One half of a robot's forearm tube, on the side toward the body. The same piece has to fit left and right arms. Datum: x from the elbow axis along the forearm, y and z from the forearm's own axis, z outward.
- Outer half: meets at z 0; 2.2 mm screws from it at x 72.5, y ±32.5 and x 140, y ±27.
- Roll hub, which turns the forearm: a flange 64 mm across with four flats 54 apart, from x 71 to 75.
- Elbow link: a fixed neck 69 mm across reaches in to x 68.
- Servo rack inside: rests at z -14 on x 130, y ±18.5 and on x 219, y 0, and at z -5 on x 80, y ±31.4. From x 77 to 127 it is 58 wide down to z -14. Below that, with its servos, it reaches z -20: up to x 111 it is at most 58 wide at z -17 and 56 at z -20, from there to x 124 at most 55 and 48, and on to x 127 only two feet are left, at y ±6 to ±14. Its wrist fork has cheeks 28 high that leave the tube from x 217 on.
- Load: 2.6 N m of bending, 4.9 N m of twist at stall.
- The two wrist servos inside work at about a third of their lasting torque.
- 40 a year.

The wrist servos in here work at only a third of their lasting torque, so I choose PLA. The half shell prints with its joint face down.

Twist has to come in through the hub. The shell closes on the hub's flats, tight on the two that face the halves and with 0.2 mm of play on the other two. The flats carry the torque, so it does not depend on friction.

The elbow's neck turns inside with 0.5 mm of air all round, which leaves 3.5 mm of wall at the mouth and, as the tube tapers, 2.9 mm at x 66. Further on the wall is 2 mm, or 1.7 mm where it is relieved for the rack's servo box, and the tube tapers from 77 to 55 mm across.

Solid bosses rise to the rack's rests. Four screws enter them from inside, and a fifth comes through the wall from below at x 219. Notches at the end let the fork's cheeks pass.

Everything is symmetrical about y 0, so one piece serves both arms.

The model, in CadQuery:

```python
"""Forearm inner shell."""

import math
import cadquery as cq

BOTH = (-1, 1)
FOREARM = 242  # elbow axis to wrist pitch axis
PLAY = 0.2  # a side, round the servo rack and on two of the hub's flats
GAP = 0.5  # between prints that turn on each other
SMALL = (2.2, 2.5, 1.7, 4.8)
SCREW_L = 9.5
SCREW_SEAT = 3  # plastic under a head
SERVO_W = 24.72
SEAM_R = 38.5
ROLL_NECK = (69, 12)
HUB_FLANGE = (64, 54, 15)
HUB_END = 19
ELBOW_SEAM = 56
FOREARM_END = 225
FOREARM_ROWS = [(ELBOW_SEAM + GAP, -SEAM_R, SEAM_R, -SEAM_R, SEAM_R, 2), (78, -37, 37, -37, 37, 2.3), (104, -34, 34, -34, 34, 2.9),
                (155, -29, 29, -29, 29, 3.4), (195, -27.5, 27.5, -26.5, 26.5, 4), (FOREARM_END, -27.5, 27.5, -26, 26, 4)]
FOREARM_WALL = 2
FOREARM_SCREWS = [(x, s * y) for x, y in ((72.5, 32.5), (140, 27)) for s in BOTH]
RACK_Z, RACK_TOP, RACK_WALL, EAR_T = -14, -1, 1.5, 4
RACK_EARS = [(x, s * y, z) for x, y, z in ((130, 18.5, RACK_Z), (80, 31.4, RACK_TOP - EAR_T)) for s in BOTH]
BOX_TOP = 9.8
BOX_END = 127.3
RACK_POST = 219
CHEEK_ROOT = 217  # from here on the fork's cheeks lie in notches of the shells
WRIST_SERVO = (89, 15, 18.5)  # horn centres, at plus and minus y


def block(x0, x1, y0, y1, z0, z1):
    return (cq.Workplane("XY")
            .box(abs(x1 - x0), abs(y1 - y0), abs(z1 - z0), centered=False)
            .translate((min(x0, x1), min(y0, y1), min(z0, z1))))


def polar(radius, degrees):
    return radius * math.cos(math.radians(degrees)), radius * math.sin(math.radians(degrees))


def between(rows, x):
    """The row at x, on curves that pass through the given rows and never overshoot them."""
    rates = [[(v - u) / (b[0] - a[0]) for u, v in zip(a, b)] for a, b in zip(rows, rows[1:])]
    slopes = [rates[0], *([2 * p * q / (p + q) if p * q > 0 else 0 for p, q in zip(a, b)] for a, b in zip(rates, rates[1:])), rates[-1]]
    k = max([0] + [i for i in range(len(rows) - 1) if rows[i][0] <= x])
    h = rows[k + 1][0] - rows[k][0]
    t = (x - rows[k][0]) / h
    return [(1 + 2 * t) * (1 - t) ** 2 * a + t * (1 - t) ** 2 * h * p + t * t * (3 - 2 * t) * b + t * t * (t - 1) * h * q
            for a, b, p, q in zip(rows[k], rows[k + 1], slopes[k], slopes[k + 1])]


def section(place, u0, u1, v0, v1, fullness):
    points, count = [], 24
    for k in range(count):
        c, s = polar(1, 225 + 360 * k / count)
        reach = (abs(c) ** fullness + abs(s) ** fullness) ** (-1 / fullness)
        points.append(cq.Vector(place, (u0 + u1 + (u1 - u0) * reach * c) / 2, (v0 + v1 + (v1 - v0) * reach * s) / 2))
    return cq.Wire.assembleEdges([cq.Edge.makeSpline(points, periodic=True, parameters=list(range(count + 1)))])


def skin(rows, wall=0, ends=(-1, 1)):
    """A smooth solid lofted through rows; with a wall, the room inside it, whose two ends are moved by ends."""
    if wall:
        near = [(rows[max(k - 1, 0)], rows[min(k + 1, len(rows) - 1)]) for k in range(len(rows))]
        rows = [[r[0], *(r[i] + (wall if i % 2 else -wall) * math.hypot(1, (b[i] - a[i]) / (b[0] - a[0])) for i in range(1, 5)), r[5]]
                for r, (a, b) in zip(rows, near)]
        rows[0][0] += ends[0]
        rows[-1][0] += ends[1]
    fine = [between(rows, rows[0][0] + (rows[-1][0] - rows[0][0]) * k / 1000) for k in range(1001)]
    run = [0]
    for a, b in zip(fine, fine[1:]):
        run.append(run[-1] + math.hypot(b[0] - a[0], sum(abs(v - u) for u, v in zip(a[1:5], b[1:5])) / 4))
    count = min(max(round(run[-1] / 7), 8), 18)  # sections at even steps along the surface
    picks = [min(sum(r < run[-1] * k / count for r in run), 1000) for k in range(count + 1)]
    return cq.Workplane(obj=cq.Solid.makeLoft([section(*fine[i]) for i in picks]))


def screw_hole(size, grip=SCREW_SEAT, length=SCREW_L, above=60):
    """For a thread-forming screw whose head bears at the origin: room for the driver, clearance through the grip, then the pilot."""
    _, clear, pilot, head = (d / 2 for d in size)
    steps = [(0, above), (head, above), (head, 0), (clear, 0), (clear, -grip - 0.1), (pilot, -grip - 0.6), (pilot, -length - 1),
             (0, -length - 1)]
    return cq.Workplane("XZ").polyline(steps).close().revolve(360, (0, 0, 0), (0, 1, 0))


def neck_profile(gap=0):
    r, length = ROLL_NECK[0] / 2 + gap, ROLL_NECK[1] + gap
    return [(0, -1), (r, -1), (r, length - 2.3), (r - 7.5, length), (0, length)]


def hub_socket(seam):
    """What two shell halves leave free to close on a roll hub."""
    start, end = seam + HUB_FLANGE[2], seam + HUB_END
    d, flats, _ = HUB_FLANGE
    neck = (cq.Workplane("XZ", origin=(seam, 0, 0))
            .polyline([(place, r) for r, place in neck_profile(GAP)]).close()
            .revolve(360, (0, 0, 0), (1, 0, 0)))
    flange = (cq.Workplane("YZ", origin=(start, 0, 0)).circle(d / 2 + PLAY).extrude(end - start)
              .intersect(block(start, end, -flats / 2 - PLAY, flats / 2 + PLAY, -flats / 2, flats / 2)))
    bore = cq.Workplane("YZ", origin=(seam, 0, 0)).circle(23).extrude(HUB_END + 5)
    return [neck, flange, bore]


# the room inside, less the bosses that stand in it
room = skin(FOREARM_ROWS, FOREARM_WALL)
room = room.cut(block(0, ELBOW_SEAM + HUB_END + 1.8, -50, 50, -50, 50))
for u, v in FOREARM_SCREWS[2:]:
    room = room.cut(block(u - 4, u + 4, v - math.copysign(3.2, v), 2 * v, -40, 40))
for u, v, w in RACK_EARS[2:]:
    room = room.cut(block(u - 6, u + 4, v - math.copysign(2.1, v), 2 * v, -40, w))
posts = [(u, v) for u, v, _ in RACK_EARS[:2]] + [(RACK_POST, 0)]
room = room.cut(cq.Workplane("XY", origin=(0, 0, -40)).pushPoints(posts).circle(4).extrude(RACK_Z + 40))

shell = skin(FOREARM_ROWS).cut(room)
for tool in hub_socket(ELBOW_SEAM):
    shell = shell.cut(tool)

# servo rack
x, side = WRIST_SERVO[0], WRIST_SERVO[1] + SERVO_W / 2 + RACK_WALL + 2 * PLAY
shell = shell.cut(block(x, BOX_END + PLAY, -side, side, RACK_Z - PLAY, BOX_TOP + PLAY).edges("|Z").fillet(4.5))

# notches for the fork's cheeks
shell = shell.cut(block(CHEEK_ROOT - PLAY, FOREARM, -40, 40, RACK_Z - PLAY, PLAY - RACK_Z).edges("|Y").fillet(2))

# screws
for u, v in FOREARM_SCREWS:
    shell = shell.cut(screw_hole(SMALL).translate((u, v, SCREW_SEAT)))
for u, v, w in RACK_EARS:
    shell = shell.cut(screw_hole(SMALL, above=1).translate((u, v, w + EAR_T)))
shell = shell.cut(screw_hole(SMALL).rotate((0, 0, 0), (1, 0, 0), 180).translate((RACK_POST, 0, RACK_Z - SCREW_SEAT)))

# the inner half lies below the seam plane
result = shell.cut(block(-500, 500, -500, 500, 0, 500))
```
